- Holds the top or bottom edge of a 5 mm glass pane in a door's window, 626 mm wide.
- Datum: the window's edge and the middle of the glass. "In" is toward the window's middle.
- The pane's edge is 12 mm in and needs 4 mm of room. It weighs 5.5 kg.
- A gasket 2 mm thick covers both faces of the glass, up to 20 mm in.
- The door is 1.2 mm tube. 2.9 mm tapping screws with 5.5 mm heads enter it at the middle and 250 mm to either side, driven from inside the window.
- A bead closes the outer side, 4.5 mm from the glass's middle. Its 1 mm tongue lies 4.7 to 5.7 mm in and reaches 8.8 mm deep. It has a 0.7 mm barb on the inward side, with its shoulder 7 mm deep.
- Upright strips meet it at both corners.
- Wiped with isopropanol. 2400 a year.

One constant section can do every job here, and 2400 x 0.626 m is 1.5 km a year, so I extrude it in rigid PVC and mitre the ends at 45°.

A 1.5 mm base lies on the door's tube. A leg behind the glass reaches 20 mm in and backs the gasket. A shelf stands under the pane with its face 8 mm in, which gives the glass edge its 4 mm.

Between base and shelf is a 5 mm groove for the bead's tongue. The shelf's wall slopes in by 0.7 mm as a lead, then steps back 7 mm down: that step catches the barb.

The screws sit in the same groove. Each has a 3.2 mm hole in the base and a 6.5 mm hole in the shelf above it, through which head and driver pass. The pane then hides the screws.

CAD program (build123d, mm):

```python
"""Level glazing frame."""

from build123d import *

LEAF_W = 786
LEAF_T = 40
STILE_W = 80
WINDOW_W = LEAF_W - 2 * STILE_W
BORDER_W = 20
GLASS_T, GLASS_INSET, GLASS_PLAY = 5, 12, 4
GASKET_WALL = 2
GLAZING_WALL = 1.5
CLIP_L = 7
CLIP_BARB = 0.7
GLAZING_SCREW_PITCH, GLAZING_HOLE, GLAZING_ACCESS = 250, 3.2, 6.5
GASKET_X, GASKET_Z = GLASS_INSET - GLASS_PLAY, GLASS_T / 2 + GASKET_WALL
CATCH_X, CATCH_Z = GASKET_X - GLAZING_WALL - CLIP_BARB, GASKET_Z - CLIP_L
EX, EY, EZ = Vector(1, 0, 0), Vector(0, 1, 0), Vector(0, 0, 1)


def at(origin, z=EZ, x=None):
    return Plane(origin, x_dir=x, z_dir=z).location


def grid(x_pitch, y_pitch, columns=2, rows=2):
    return [Pos((i - (columns - 1) / 2) * x_pitch, (j - (rows - 1) / 2) * y_pitch) for i in range(columns) for j in range(rows)]


def on(seats, spots):
    return [seat * spot for seat in (seats if isinstance(seats, list) else [seats]) for spot in spots]


def raised(spots, height):
    return [spot * Pos(0, 0, height) for spot in spots]


GLAZING_SCREWS = on(at((0, 0, 0), EX, EY), grid(GLAZING_SCREW_PITCH, 0, 3, 1))


def pierce(spots, d, reach=5):
    with Locations(*spots):
        Cylinder(d / 2, 2 * reach, mode=Mode.SUBTRACT)


def mitred_strip(outline, length):
    with BuildPart() as strip:
        with BuildSketch(Plane.XZ):
            Polygon(*outline, align=None)
        extrude(amount=length / 2, both=True)
        with BuildSketch():  # mitres
            Polygon((0, -length / 2), (length / 2, 0), (0, length / 2), align=None)
        extrude(amount=LEAF_T, both=True, mode=Mode.INTERSECT)
    return strip.part


length = WINDOW_W

back, shelf = -GASKET_Z - GLAZING_WALL, GASKET_X - GLAZING_WALL
leg = [(0, back), (BORDER_W, back), (BORDER_W, -GASKET_Z), (GASKET_X, -GASKET_Z), (GASKET_X, GASKET_Z)]
groove = [(shelf, GASKET_Z), (CATCH_X, CATCH_Z), (shelf, CATCH_Z), (shelf, -GASKET_Z), (GLAZING_WALL, -GASKET_Z), (GLAZING_WALL, GASKET_Z)]
with BuildPart() as frame:
    add(mitred_strip([*leg, *groove, (0, GASKET_Z)], length))
    pierce(GLAZING_SCREWS, GLAZING_HOLE)
    pierce(raised(GLAZING_SCREWS, GASKET_X), GLAZING_ACCESS)

result = frame.part
```
